Each corner of our tractor's body is a pod with a cooler inside. This job is the outer skin for the front left and rear right pods: 50 a year.

Seen from outside, the cabinet is on the right. The skin starts 5 clear of it, with its own right edge as zero, and runs 1,225 to the left. There it meets a corner piece of the same section: upright face, outer radius 120, flat roof at 1,177 above the deck. The roof ends on an inner wall, 570 in from the outer face. The deck's edge lies 5 inside the outer face, and rain should drip off outside it.

The cooler is 744 wide and 1,000 high, stands on the deck and is centred at 492. It draws its air through this skin and needs 0.4 m² of opening. A radar, 84 × 54, looks out on the same centre line, 92 above the deck.

Side and roof are one sheet with a rolled shoulder, so no seam runs along the top edge, and the curve stiffens both flats. I use 2 mm DC01, which rolls easily to the radius of 120 and welds to the corner piece. At about 26 kg, two people can lift it. A press tool would never pay at 50 a year.

Air comes in by eleven slots, 685 × 60, at a pitch of 86: 0.45 m² in all. They run from 150 to 835 and lie in front of the cooler. The lowest spans 62 to 122 above the deck, centred on the radar, so it needs no window of its own.

The bars between are 26 high. They are soft over 685 mm and will dent if someone leans on them; I accept that for the open area.

The lower edge hangs 6 below the deck's top, so rain drips off outside the deck. Outline and slots are laser-cut flat before rolling, and their edges are broken by 0.3.

The part in CadQuery (millimetres):

```python
"""Pod side mirrored, as it stands on the tractor: x points to the tractor's left from its middle, y to the tail, z up from the ground.

It is drawn at +y and mirrored at the end. The brief's zero is then at y = -425, its left is -y, and the deck's top is at z = 1338.
"""

import cadquery as cq

BODY_X, BODY_Y, ROOF, EDGE_R, SKIN, SKIRT = 1215, 1770, 2515, 120, 2, 1332
POD_X = 645
COLUMN_Y = 425
CORNER_X, CORNER_Y, CORNER_Z = BODY_X - EDGE_R, BODY_Y - EDGE_R, ROOF - EDGE_R
SLOT_H = 60
SLOT_PITCH = 86
SLOT_Z = 1400
SIDE_SLOTS = 11
SIDE_SLOT_YS = (575, 1260)
EDGE_BREAK = 0.3  # cut edges that a hand meets are broken


def is_rim(edge):
    """True for the outline and the openings of the sheet, not for edges across its thickness or along the bend."""
    middle = edge.Center()
    along_bend = abs(middle.x - CORNER_X) < 0.01 or abs(middle.z - CORNER_Z) < 0.01
    return edge.Length() > SKIN + 0.01 and not along_bend


# The bent sheet
side = (
    cq.Workplane("XZ", origin=(0, COLUMN_Y, 0))
    .moveTo(BODY_X, SKIRT)
    .lineTo(BODY_X, CORNER_Z)
    .tangentArcPoint((CORNER_X, ROOF), relative=False)
    .lineTo(POD_X, ROOF)
    .lineTo(POD_X, ROOF - SKIN)
    .lineTo(CORNER_X, ROOF - SKIN)
    .tangentArcPoint((BODY_X - SKIN, CORNER_Z), relative=False)
    .lineTo(BODY_X - SKIN, SKIRT)
    .close()
    .extrude(COLUMN_Y - CORNER_Y)
)

# The air slots
slot_y = sum(SIDE_SLOT_YS) / 2
slots = (
    cq.Workplane("YZ", origin=(BODY_X - SKIN - 1, 0, 0))
    .pushPoints([(slot_y, SLOT_Z + k * SLOT_PITCH + SLOT_H / 2) for k in range(SIDE_SLOTS)])
    .rect(SIDE_SLOT_YS[1] - SIDE_SLOT_YS[0], SLOT_H)
    .extrude(SKIN + 2)
    .edges("|X")
    .fillet(6)
)

side = side.cut(slots).edges().filter(is_rim).chamfer(EDGE_BREAK)

result = side.mirror("XZ")
```
